In the middle of a robot joint, four wires (two of 2.8 mm, two of 1.4 mm) pass through a hollow motor shaft with a 19 mm bore that spins at 2,020 rpm. They must never touch it. The part that shields them also brings the slow output's angle to the far end, where a sensor reads it.

Heights are from the floor of the output flange's bore. That bore is 17.57 mm wide and 7.8 mm deep, with a 16 mm opening in its floor, and your part turns with it. At the far end it carries a magnetic ring with a 17.64 mm bore, 1.5 mm thick, whose lower face must be at 134.3 mm. Beyond the ring it runs in a plastic bush with a 17.66 mm bore, whose closing lip is at 140.4 mm.

The load is only the wires' friction and twist. Two per robot make 2,000 a year.

The shaft's 19 mm bore and the wires leave room for a thin wall only. I take drawn 6061 tube, 18 mm outside and 16 mm inside, which clears the spinning shaft by 0.5 mm all round. Aluminium is light, and it doesn't disturb the magnetic ring.

Both ends are turned to 17.6 mm. The lower end is a press fit of 0.03 mm in the flange over the bore's depth, so no screw or key is needed for so small a load. It is pressed in to a gauge, which stops it 0.3 mm above the bore's floor and so sets the ring's height.

The upper step leaves a shoulder for the ring at 134.3 mm, and the ring is glued there. The same diameter runs on into the bush with 0.03 mm of play a side. Overall length is 139.8 mm, which ends the tube 0.3 mm short of the bush's lip. The outer corners of both ends are chamfered, so they enter flange and bush easily. It is anodised.

The model, in OpenSCAD:

```openscad
// Large cable tube. Pressed into the output flange to a gauge that sets the encoder's air gap. Its far end runs in the board's bush, beside the ring.
// z = 0 lies 1.3 above the floor of the flange's bore; the tube starts at z = -1.

$fn = 96;

LEAD_IN = 0.5;
PLATE_T = 5;
BOARD_HEIGHT = 18;
BOARD_T = 1.6;
TUBE_STEP = 0.2;
TUBE_SEAT = 7.5;
TUBE_END = 0.8;
ENCODER_TOP = 14.5;
OUTPUT_RING_T = 1.5;

flange_t = 10;
shaft = 25;
can_z = 115;

tube_r = floor(shaft / 2 - 3);
tube_z = flange_t - 11;
plate_z = can_z + PLATE_T;
board_z = plate_z + BOARD_HEIGHT;

module cable_tube_profile() {
    r = tube_r;
    end = tube_r - TUBE_STEP;
    top = board_z + BOARD_T - TUBE_END;
    seat = tube_z + TUBE_SEAT + 1;
    ring = plate_z + ENCODER_TOP - OUTPUT_RING_T;
    polygon([
        [r - 1, tube_z],
        [end - 0.3, tube_z],
        [end, tube_z + LEAD_IN],
        [end, seat],
        [r, seat],
        [r, ring],
        [end, ring],
        [end, top - LEAD_IN],
        [end - 0.3, top],
        [r - 1, top]
    ]);
}

rotate_extrude() cable_tube_profile();
```
